Each leg of the drone's landing gear needs a root that joins it to the frame. Datum: a point on the leg's axis; "in" means level, towards the aircraft.

The leg is a 16 mm tube leaning 35.7° outwards from upright. Its end lies 6 mm above the datum along the axis, and a level M4 bolt crosses it 21 mm below.

Two sheet decks hold the root. The lower one's top face is 2.5 mm above the datum, with M3 screws from below 22 and 30 mm in. The upper one's underside is at 24.5 mm, with an M3 screw 30 mm in and an M4 screw 1 mm out, both from above. The M4 screw carries the root to the main frame.

A power board lies over the lower deck, 5.5 to 7.5 mm above the datum. Its straight edge crosses the root's centre line 54.6 mm in, at 35.9° to that line, slanting to one side or the other depending on the leg. The belly cover leaves a slot 23 mm wide. At a hard landing the foot takes 340 N upwards, 160 mm out from the tube's entry. 160 a year, outdoors.

The root must turn 54 N m (340 N × 160 mm) from a sloping tube into two level decks. A solid block does that without a joint, so I mill it from 6061-T6, profiled from the side.

The body is 21 mm wide, which leaves 1 mm each side in the belly's slot, and fills the 22 mm between the decks. A window lightens it and leaves 5 mm flanges top and bottom, deep enough for the M3 threads.

Left square, a back corner of the body would clear the power board by only 0.04 mm, less than the screws' play, so it could press on the live board's edge. Both upright back edges therefore have a 2 mm chamfer, which opens the gap to 1.2 mm.

A round nose, 20 mm across, follows the leg. Its 16.1 mm bore takes 36 mm of tube. With the tube left out, the nose's 455 mm³ sees about 130 MPa at its root. The bolt is level, so its holes lie near the neutral axis. Flats 18.6 mm apart seat its head and nut.

The M4 thread stops at 11.2 mm, because its core hole ends just above the leg's bore. Nose and bore are cut with the block tilted in soft jaws.

CAD program (build123d, mm):

```python
"""Leg socket."""

import math
from functools import cache
from build123d import *

MID_PLANE = 432
PITCH = {3: 0.5, 4: 0.7, 6: 1}
LEAD_IN = 0.4
CUTTER_CORNER = 5.2
SHEET = 1.5
BATTERY_DECK_Z, EQUIPMENT_DECK_Z = -37.5, -61
EQUIPMENT_Z = EQUIPMENT_DECK_Z + SHEET
LEG_SEAT = 16.1
LEG_ROOT = Vector(90, 52, -62)
SLEEVE_D = 19
LEG_KNEE = Vector(242, 262, SLEEVE_D / 2 - MID_PLANE)
LEG_WAY = (LEG_KNEE - LEG_ROOT).normalized()
LEG_LEAN = math.degrees(math.acos(-LEG_WAY.Z))
LEG_TOP, LEG_BOLT, NOSE_FROM, NOSE_TO, NOSE_D = -6, 21, -3, 30, 20  # along the leg from its root
BLOCK_BACK, BLOCK_WIDTH = -40, 21
BLOCK_BOTTOM, BLOCK_TOP = EQUIPMENT_Z - LEG_ROOT.Z, BATTERY_DECK_Z - LEG_ROOT.Z
BLOCK_WINDOW, BLOCK_FLANGE = (-36.5, -6), 5
BLOCK_CHAMFER = 2  # keeps the upright back edges off the power board
BLOCK_POST, BLOCK_TOP_SCREW, BLOCK_BOTTOM_SCREWS = 1, -30, (-30, -22)
DOWN = (Align.CENTER, Align.CENTER, Align.MAX)
UP = (Align.CENTER, Align.CENTER, Align.MIN)


def facing(origin, z_dir, x_dir=None):
    return Location(Plane(origin=origin, x_dir=x_dir, z_dir=z_dir))


def drill(d, depth):
    """A plain hole, down from each location."""
    Cylinder(d / 2, depth, align=DOWN, mode=Mode.SUBTRACT)


def tap(d, depth):
    """A blind thread, with its core hole three pitches deeper."""
    drill(d, depth)
    drill(d - PITCH[d], depth + 3 * PITCH[d])


def ream(d, depth):
    """A seat with its lead-in."""
    drill(d, depth)
    Cone(d / 2, d / 2 + LEAD_IN, LEAD_IN, align=DOWN, mode=Mode.SUBTRACT)


def outline(points):
    """A face through corners (x, y) or (x, y, radius)."""
    with BuildSketch(mode=Mode.PRIVATE) as face:
        Polygon(*[p[:2] for p in points], align=None)
        for x, y, radius in (p for p in points if len(p) > 2):
            fillet(face.vertices().sort_by_distance((x, y, 0))[0], radius)
    return face.sketch


LEG_BOLT_HOLE, LEG_BOLT_SEAT, SPOT_FACE = 4.2, 9.3, 10


def along_leg(t):
    """A place on the leg's axis in its socket: z runs down the leg, y is level."""
    return Rot(0, 180 - LEG_LEAN, 0) * Pos(0, 0, t)


def beside_leg(t, out):
    spot = (along_leg(t) * Pos(-out, 0, 0)).position
    return spot.X, spot.Z


def leg_socket_side(nose_to):
    """The socket from the side, with the square stock for its nose down to nose_to."""
    half = BLOCK_WIDTH / 2
    front = (*beside_leg(LEG_TOP, half), CUTTER_CORNER)
    heel = (beside_leg(0, -half)[0] + (beside_leg(0, -half)[1] - BLOCK_BOTTOM) * math.tan(math.radians(LEG_LEAN)), BLOCK_BOTTOM, CUTTER_CORNER)
    nose = [beside_leg(nose_to, -half), beside_leg(nose_to, half)]
    with BuildSketch(mode=Mode.PRIVATE) as side:
        add(outline([(front[0], BLOCK_TOP, 1), (BLOCK_BACK, BLOCK_TOP, 1), (BLOCK_BACK, BLOCK_BOTTOM, 1), heel, *nose, front]))
        with Locations((sum(BLOCK_WINDOW) / 2, (BLOCK_BOTTOM + BLOCK_TOP) / 2)):
            RectangleRounded(BLOCK_WINDOW[1] - BLOCK_WINDOW[0], BLOCK_TOP - BLOCK_BOTTOM - 2 * BLOCK_FLANGE, 4.2, mode=Mode.SUBTRACT)
    return side.sketch


POST_THREAD = 11.2


@cache
def make_leg_socket():
    with BuildPart() as part:
        extrude(Plane.XZ * leg_socket_side(NOSE_FROM), BLOCK_WIDTH / 2, both=True)
        with Locations([facing((BLOCK_BACK + BLOCK_CHAMFER / 2, s * (BLOCK_WIDTH - BLOCK_CHAMFER) / 2, 0), (-1, s, 0)) for s in (-1, 1)]):
            Box(60, 60, 10, align=UP, mode=Mode.SUBTRACT)
        with Locations(along_leg(NOSE_TO)):
            Cylinder(NOSE_D / 2, NOSE_TO - NOSE_FROM, align=DOWN)
            ream(LEG_SEAT, NOSE_TO - LEG_TOP)
        with Locations([along_leg(LEG_BOLT) * Rot(90 * s, 0, 0) * Pos(0, 0, LEG_BOLT_SEAT) for s in (-1, 1)]):
            Cylinder(SPOT_FACE / 2, NOSE_D, align=UP, mode=Mode.SUBTRACT)
            drill(LEG_BOLT_HOLE, LEG_BOLT_SEAT)
        with Locations((BLOCK_POST, 0, BLOCK_TOP)):
            tap(4, POST_THREAD)
        with Locations((BLOCK_TOP_SCREW, 0, BLOCK_TOP), *[facing((u, 0, BLOCK_BOTTOM), (0, 0, -1)) for u in BLOCK_BOTTOM_SCREWS]):
            drill(3, BLOCK_FLANGE + 1)
    return part.part


result = make_leg_socket()
```
